Where the lead leaves our servo, something must close the gap, hold the wires and save them from a sharp bend. The lead is three wires side by side, each 1.3 mm across. It passes a notch in a 1.1 mm plastic wall; the notch is 6 mm wide at its foot, 2.7 mm high, and its sides lean in by 5°. A flat cover closes the foot. Taking that cover as zero, the lead's centre is at 1.6 mm.

Inside the wall there is 1.2 mm before a circuit board's edge, and 8.2 mm of width. Outside, only 0.75 mm is free while the servo is lowered into its tray, except close round the lead.

Users bend and tug the lead. Dust, grease, −20 to 60 °C. One per servo, 300,000 servos a year.

Grease is present, so I choose nitrile rubber, moulded along the lead's direction. The neck is 0.4 mm larger than the notch in width and height. When the cover closes, it squeezes the neck onto the wires, which fills the gap and grips the lead without a clamp.

Flanges 7.6 mm wide on both sides keep it in the wall. The inner one is 1 mm thick and stops short of the board. The outer one is 0.7 mm thick and only 3.1 mm high, to pass while the servo goes into its tray.

A snout 4.8 mm long surrounds the lead outside and spreads the bend. It is 6 mm wide and 2.8 mm high at the flange, with 1° of taper. The opening is a single slot, 3.9 × 1.3 mm, the size of the three wires together. The inner flange is soft enough to strip off the core.

CAD program (CadQuery, mm):

```python
"""Grommet. Built about the lead, which runs along y; the groove takes the end wall."""

from math import radians, tan
import cadquery as cq

DRAFT = 0.5  # degrees, on the walls of the plastic case
SHUT_OFF = 5  # degrees, the lean of the notch's sides, which the neck follows
CASE_L = 39.4
CASE_Y = -10  # middle of the case
WALL = 1.1
LOW_SEAM = 2.5
DECK_Z = 22.8  # gear deck and upper seam
WIRE_D, LEAD_Z = 1.3, 4.1
NOTCH_W, NOTCH_H = 6, 2.7
GROMMET_W, SNOUT = 7.6, (2.8, 4.8)  # the snout's height and length
INNER_FLANGE, OUTER_FLANGE = (3.8, 1), (3.1, 0.7)
GROMMET_PINCH = 0.4  # the notch squeezes the neck onto the lead
END_Y = CASE_Y + CASE_L / 2
SPREAD = (DECK_Z - LOW_SEAM) * tan(radians(DRAFT))  # what the draft adds at the lower seam

outer_y = END_Y + SPREAD
inner_y, seat = outer_y - WALL - 0.05, LOW_SEAM - LEAD_Z
neck_w, neck_h = NOTCH_W + GROMMET_PINCH, NOTCH_H + GROMMET_PINCH
top_w = neck_w - 2 * neck_h * tan(radians(SHUT_OFF))

grommet = (
    cq.Workplane("XZ", origin=(0, inner_y, 0))
    .polyline([(-neck_w / 2, seat), (neck_w / 2, seat), (top_w / 2, seat + neck_h), (-top_w / 2, seat + neck_h)])
    .close()
    .extrude(inner_y - outer_y)
)

for y, (height, thickness) in ((inner_y - INNER_FLANGE[1], INNER_FLANGE), (outer_y, OUTER_FLANGE)):
    flange = (
        cq.Workplane("XY", origin=(0, y, seat))
        .box(GROMMET_W, thickness, height, centered=(True, False, False))
        .edges("|Y")
        .fillet(0.5)
    )
    grommet = grommet.union(flange)

snout = (
    cq.Workplane("ZX", origin=(0, outer_y + OUTER_FLANGE[1], 0))
    .placeSketch(cq.Sketch().rect(SNOUT[0], NOTCH_W).vertices().fillet(0.8))
    .extrude(SNOUT[1], taper=1)
)
lead = (
    cq.Workplane("XZ", origin=(0, inner_y - INNER_FLANGE[1], 0))
    .slot2D(3 * WIRE_D, WIRE_D)
    .extrude(-(INNER_FLANGE[1] + outer_y - inner_y + OUTER_FLANGE[1] + SNOUT[1]))
)

result = grommet.union(snout).cut(lead)
```
